- A steel bar hangs along the underside of a scissor lift's chassis, to catch the machine if a wheel drops into a channel. This part carries the bar's front end on its pivot.
- Datum: the pivot's axis, square to a chassis wall.
- The bar is 12 mm thick and centred on the axis. Its end edge runs from 10 to 60 mm out from the axis, and stands 21 mm from the wall.
- The pivot is a hardened 16 mm dowel, 32 mm long, which reaches 11 mm into the wall. It must sit fast in this part and turn in the wall's 16.3 mm hole.
- The bar swings 95°. When lowered, it can push up to 12.6 kN toward the pivot, nearly all at one end.
- Floor dirt and water.
- Quantity: 4,000 a year.

The gap between bar and wall is 21 mm, so a 20 mm plate fills it and leaves 1 mm to turn. It is laser cut in S355, which welds readily to the bar.

Round the pivot it has a 16 mm radius, which leaves 8 mm of steel on each side of the hole. The worst push presses the hole against the dowel with 12,600 / (16 × 20) = 39.4 MPa on average. But the wall holds the dowel on one side only, 10 + 1 + 5.5 = 16.5 mm from the plate's middle, so at the hole's edge next to the wall the pressure rises to 39.4 × (1 + 6 × 16.5 / 20) = 234 MPa. That is still below the 345 MPa at which S355 of this thickness yields. The sides taper to 24 mm at the root, 60 mm out. That still stands 6 mm proud of the bar on both faces, enough for a fillet weld along the bar's 50 mm edge.

The hole is reamed to 15.98 mm. Hardened dowels are ground to m6, here 16.007 to 16.018 mm, so the dowel presses in 0.03 to 0.04 mm tight and turns only in the wall. Reaming follows welding, since the heat would otherwise move a finished hole.

The model, in OpenSCAD:

```openscad
// Guard ear.

$fn = 96;

EAR_T = 20;
EAR_R = 16;
GUARD_NECK = 60;
DOWEL_SEAT = 15.98;
NECK_HALF = 12;

eps = 0.01;

root = [[GUARD_NECK, -NECK_HALF], [GUARD_NECK, NECK_HALF]];

module ear_profile() {
    hull() {
        circle(r = EAR_R);
        polygon([[0, 0], root[0], root[1]]);
    }
}

difference() {
    linear_extrude(height = EAR_T, center = true)
        ear_profile();
    cylinder(d = DOWEL_SEAT, h = EAR_T + 2 * eps, center = true);
}
```
